Fixed body of a robot joint; it holds motor, brake and gear on one axis. Heights in mm from the joint's rear face, angles from +x.

- Rear cover: 1.5 thick, M2 screws at x ±29, y ±15.6.
- Brake: 58.04 pilot at 17.7–20.3; ears at 16.5–17.7 reach radius 35.4, 17.6 wide at 0/180°, 14.9 at 90/270°.
- Steel stator: 60.07 x 12 from 23.7, running 65 K warm; 4.9 round rib at radius 28.5, 40°.
- Gear plate: 70.98, seated at 38.1. The collar above 48 clamps the gear and this plate against that seat, and must not bear on this part's front rim.
- M3 clamping screws, radius 32.6: 0, ±10.5, 180, 180±10.5, 90±8, 270±8°; 3 mm pins at 90/270°.
- Frame cheeks at x ±36.5: M3 at y ±11.5, heights 8.6, 19.8, 31; 2 mm pins at 25.4.
- Sockets: 13.5 wide at 130/310°, heights 2.3–7.6; 8.25 wide at 90°, 4.5–8.75.
- 134 N m peak; 1,000 yearly.

A thousand a year does not pay for a casting whose seats need boring anyway, so I mill the body from 6061-T6 bar and bore the seats in line. The bores step from 58 to 60 to 71 mm toward the front. Stator and gear plate enter from there, each against a shoulder, and the brake enters from the rear.

The stator seat is 0.07 mm tight. At 65 K warmer, aluminium outgrows steel by 0.045 mm, which leaves 0.025 mm of grip.

The core is 66 mm across, 3 mm of wall round the stator and 2 mm at its keyway. The clamping holes reach radius 34.3, outside that core, so two round lands and the two flat pads carry them. The front band is 75 mm across, with 2 mm of wall over the 71 mm seat and 1 mm at the flats. Three tapered ribs in each of four pockets run up to it. The front rim ends at 47.8, 0.2 short of the collar, so it takes none of the clamping force.

The model, in CadQuery:

```python
"""Housing."""

from math import cos, hypot, radians, sin, tan
import cadquery as cq

COLLAR_D = 80
BAND_D = 75
CORE_D = 66
COVER_T = 1.5
Z_BAND = 34
Z_COLLAR = 48
EDGE = 0.3
PRESS = 0.02
PITCH = {2: 0.4, 2.5: 0.45, 3: 0.5}
TAP_DRILL = {2: 1.6, 2.5: 2.05, 3: 2.5}
CLEAR = {2: 2.4, 2.5: 2.7, 3: 3.4}
QUARTERS = (0, 90, 180, 270)
Z_HOUSING = Z_COLLAR - 0.2  # short of the collar, so that the tie screws clamp the circular spline's flange and not this rim
PAD_X, PAD_W, PAD_FLARE, PAD_R, PAD_ROOT_R = 36.5, 31, 24, 1.5, 1.5
PAD_HOLE_Y, PAD_HOLE_Z, PAD_HOLE_PITCH, PAD_M, PAD_THREAD = 11.5, 8.6, 11.2, 3, 5
PAD_DOWEL_D, PAD_DOWEL_DEPTH = 2, 4  # for ISO 2338 pins
PAD_HOLES = [(y, PAD_HOLE_Z + k * PAD_HOLE_PITCH) for y in (-PAD_HOLE_Y, PAD_HOLE_Y) for k in range(3)]
PAD_DOWELS = [(y, PAD_HOLE_Z + 1.5 * PAD_HOLE_PITCH) for y in (-PAD_HOLE_Y, PAD_HOLE_Y)]
LAND_W, LAND_R, LAND_ROOT_R = 18, 0.6, 2.5
POCKET_AT, RIB_PITCH, RIB_TIP, RIB_FLANK, RIB_START = 53, 11, 1, 14, 0.3
POCKETS = (POCKET_AT, 180 - POCKET_AT, 180 + POCKET_AT, 360 - POCKET_AT)
WINDOW_W, Z_WINDOW = 15, 8.5  # for the body of an XT30 (2+2) plug
STOP_AT, STOP_W, Z_STOP_WINDOW = 90, 9.6, 9.3  # window of the stop socket, in the far land
GEAR_SEAT_D, STATOR_D, BRAKE_D, REAR_BORE = 71, 60, 58, 58.3
KEY_D = 5
KEY_R = 28.5
TIE_R = 32.6
TIE_M = 3
PAD_TIES = (-10.5, 0, 10.5)
LAND_TIES = (-8, 8)
TIE_ANGLES = [a + s for a in QUARTERS for s in (LAND_TIES if a % 180 else PAD_TIES)]
TIE_DOWEL, TIE_DOWEL_ANGLES, TIE_DOWEL_DEPTH = (3, 14), (90, 270), 5.8
EAR_X = 35.6
EAR_W = (18, 15.3)
EAR_R = 3.1
EAR_ROOT_R = 2.6
EAR_ROOT_D = 57.6
COVER_SCREWS = [(sx * 29, sy * 15.6) for sx in (-1, 1) for sy in (-1, 1)]
COVER_THREAD = 5
INSIDE_AT = 40  # stator, brake and boards are turned by this angle: motor plug on their +x, supply sockets on their y axis
Z_DRIVE = 3.5
DRIVE_T = 1
STANDOFF_L = 6
Z_DRIVE_TOP = Z_DRIVE + DRIVE_T
BRAKE_PLATE_T = 2
DISC_T = 1
ARMATURE_T = 1.4
AIR_GAP = 0.2
EAR_T = 2.6
NOTCH_R = 1.6
Z_BRAKE_PLATE = Z_DRIVE_TOP + STANDOFF_L
Z_DISC = Z_BRAKE_PLATE + BRAKE_PLATE_T
Z_ARMATURE = Z_DISC + DISC_T
Z_BRAKE = Z_ARMATURE + ARMATURE_T + AIR_GAP
Z_EARS = Z_BRAKE + EAR_T
Z_STACK = 23.7
Z_PLATE = 38.1


def polar(r, angle):
    return (r * cos(radians(angle)), r * sin(radians(angle)))


def around(r, angles):
    return [polar(r, a) for a in angles]


def level(z):
    return cq.Workplane("XY", origin=(0, 0, z))


def turned(*points):
    """A solid of revolution about z, from its half section through (radius, height)."""
    return cq.Workplane("XZ").polyline(points).close().revolve(360, (0, 0, 0), (0, 1, 0))


def drill_depth(m, thread):
    return thread + 2.5 * PITCH[m]


def blind_hole(d, depth, pilot, pilot_depth, mouth=0.2):
    """A tapped or reamed hole, down from z = 0, with its mouth's chamfer and the drill's 140 degree point."""
    return turned((0, 0), (d / 2 + mouth, 0), (d / 2, -mouth), (d / 2, -depth), (pilot / 2, -depth), (pilot / 2, -pilot_depth),
                  (0, -pilot_depth - pilot / 2 * tan(radians(20))))


def tapped_hole(m, thread):
    return blind_hole(m, thread, TAP_DRILL[m], drill_depth(m, thread))


def at_points(plane, points, hole):
    """The hole at each of the plane's points, going in against its normal."""
    solid = hole.val()
    return plane.pushPoints(points).eachpoint(lambda loc: solid.moved(loc), True)


def corners_at(body, radius):
    return body.edges("|Z").filter(lambda e: abs(hypot(e.Center().x, e.Center().y) - radius) < 0.01)


def pad_corners():
    reach = PAD_X - BRAKE_D / 2 + 8
    inner = (PAD_X - reach, PAD_W / 2 + reach * tan(radians(PAD_FLARE)))
    return [(PAD_X, -PAD_W / 2), (PAD_X, PAD_W / 2), inner, (inner[0], -inner[1])]


def add_pads(body, z, height):
    pad = level(z).polyline(pad_corners()).close().extrude(height).edges("|Z and >X").fillet(PAD_R)
    return body.union(pad).union(pad.rotate((0, 0, 0), (0, 0, 1), 180))


def band_body():
    """The housing ahead of the pockets: the round band, with the two pads."""
    height = Z_HOUSING - Z_BAND
    band = level(Z_BAND).circle(BAND_D / 2).extrude(height)
    band = band.intersect(level(Z_BAND).rect(2 * PAD_X, COLLAR_D).extrude(height))
    return add_pads(band, Z_BAND, height)


def rear_body():
    """The housing behind the band: core, two lands, two pads."""
    height = Z_BAND - COVER_T
    lands = level(COVER_T).circle(BAND_D / 2).extrude(height)
    lands = lands.intersect(level(COVER_T).rect(LAND_W, COLLAR_D).extrude(height)).edges("|Z").fillet(LAND_R)
    rear = add_pads(lands.union(level(COVER_T).circle(CORE_D / 2).extrude(height)), COVER_T, height)
    rear = corners_at(rear, CORE_D / 2).filter(lambda e: abs(abs(e.Center().x) - LAND_W / 2) < 0.01).fillet(LAND_ROOT_R)
    return corners_at(rear, CORE_D / 2).filter(lambda e: abs(e.Center().x) > CORE_D / 3 and abs(e.Center().y) > 1).fillet(PAD_ROOT_R)


def ear_pockets():
    """Pockets in the housing for the brake's four ears."""
    height = Z_EARS - COVER_T
    pockets = level(COVER_T).circle(EAR_ROOT_D / 2).extrude(height)
    for angle, width in zip((0, 90), EAR_W):
        ears = level(COVER_T).rect(2 * EAR_X, width).extrude(height).edges("|Z").fillet(EAR_R)
        pockets = pockets.union(ears.rotate((0, 0, 0), (0, 0, 1), angle))
    return corners_at(pockets, EAR_ROOT_D / 2).fillet(EAR_ROOT_R)


def rib_outline(z):
    """A rib along +x at that height: it rises out of the core and reaches the band."""
    low, high = CORE_D / 2 + RIB_START, BAND_D / 2 - 0.1
    tip, depth = low + (high - low) * (z - COVER_T) / (Z_BAND - COVER_T), (BAND_D - CORE_D) / 2 + 0.3
    root = RIB_TIP / 2 + depth * tan(radians(RIB_FLANK))
    return [(tip, -RIB_TIP / 2), (tip, RIB_TIP / 2), (tip - depth, root), (tip - depth, -root)]


def notch(angle, inner, width, z, height):
    """A notch from the rim inward."""
    length = COLLAR_D / 2 - inner
    body = level(z).center(inner + length / 2, 0).rect(length, width).extrude(height).edges("|Z").fillet(NOTCH_R)
    return body.rotate((0, 0, 0), (0, 0, 1), angle)


def housing_envelope():
    return turned((REAR_BORE / 2, COVER_T + EDGE), (REAR_BORE / 2 + EDGE, COVER_T), (COLLAR_D / 2, COVER_T), (COLLAR_D / 2, Z_HOUSING),
                  (GEAR_SEAT_D / 2 + 0.2, Z_HOUSING), (GEAR_SEAT_D / 2, Z_HOUSING - 0.2), (GEAR_SEAT_D / 2, Z_PLATE),
                  (STATOR_D / 2 + EDGE, Z_PLATE), (STATOR_D / 2, Z_PLATE - EDGE), (STATOR_D / 2, Z_STACK), (BRAKE_D / 2, Z_STACK),
                  (BRAKE_D / 2, Z_EARS + EDGE), (REAR_BORE / 2, Z_EARS))


rib = (
    level(COVER_T)
    .polyline(rib_outline(COVER_T)).close()
    .workplane(offset=Z_BAND - COVER_T)
    .polyline(rib_outline(Z_BAND)).close()
    .loft(ruled=True)
)

housing = rear_body().union(band_body())
for pocket in POCKETS:
    for k in (-1, 0, 1):
        housing = housing.union(rib.rotate((0, 0, 0), (0, 0, 1), pocket + k * RIB_PITCH))

# Seats of brake, stator and gear, in line, and the stator's keyway
housing = housing.intersect(housing_envelope())
housing = housing.cut(level(Z_STACK).pushPoints([polar(KEY_R, INSIDE_AT)]).circle(KEY_D / 2).extrude(Z_PLATE - Z_STACK))

# Pockets for the brake's ears, holes of tie screws and dowels, connector windows
housing = housing.cut(ear_pockets())
housing = housing.cut(level(0).pushPoints(around(TIE_R, TIE_ANGLES)).circle(CLEAR[TIE_M] / 2).extrude(Z_COLLAR))
tie_dowel = blind_hole(TIE_DOWEL[0] - PRESS, TIE_DOWEL_DEPTH, TIE_DOWEL[0] - 0.2, TIE_DOWEL_DEPTH + 1)
housing = housing.cut(at_points(level(Z_PLATE), around(TIE_R, TIE_DOWEL_ANGLES), tie_dowel))
window = level(COVER_T).rect(WINDOW_W, COLLAR_D).extrude(Z_WINDOW - COVER_T)
housing = housing.cut(window.rotate((0, 0, 0), (0, 0, 1), INSIDE_AT))
housing = housing.cut(notch(STOP_AT, BRAKE_D / 2, STOP_W, COVER_T, Z_STOP_WINDOW - COVER_T))

# Mounting holes of both pads, and the cover's threads
pad_dowel = blind_hole(PAD_DOWEL_D, PAD_DOWEL_DEPTH, PAD_DOWEL_D - 0.15, PAD_DOWEL_DEPTH + 1, 0.1)
for side in (-1, 1):
    # x runs along the pad so that the plane's y is up
    pad_face = cq.Workplane(cq.Plane(origin=(side * PAD_X, 0, 0), xDir=(0, side, 0), normal=(side, 0, 0)))
    housing = housing.cut(at_points(pad_face, PAD_HOLES, tapped_hole(PAD_M, PAD_THREAD)))
    housing = housing.cut(at_points(pad_face, PAD_DOWELS, pad_dowel))
rear_face = cq.Workplane(cq.Plane(origin=(0, 0, COVER_T), xDir=(1, 0, 0), normal=(0, 0, -1)))
housing = housing.cut(at_points(rear_face, COVER_SCREWS, tapped_hole(2, COVER_THREAD)))

result = housing
```
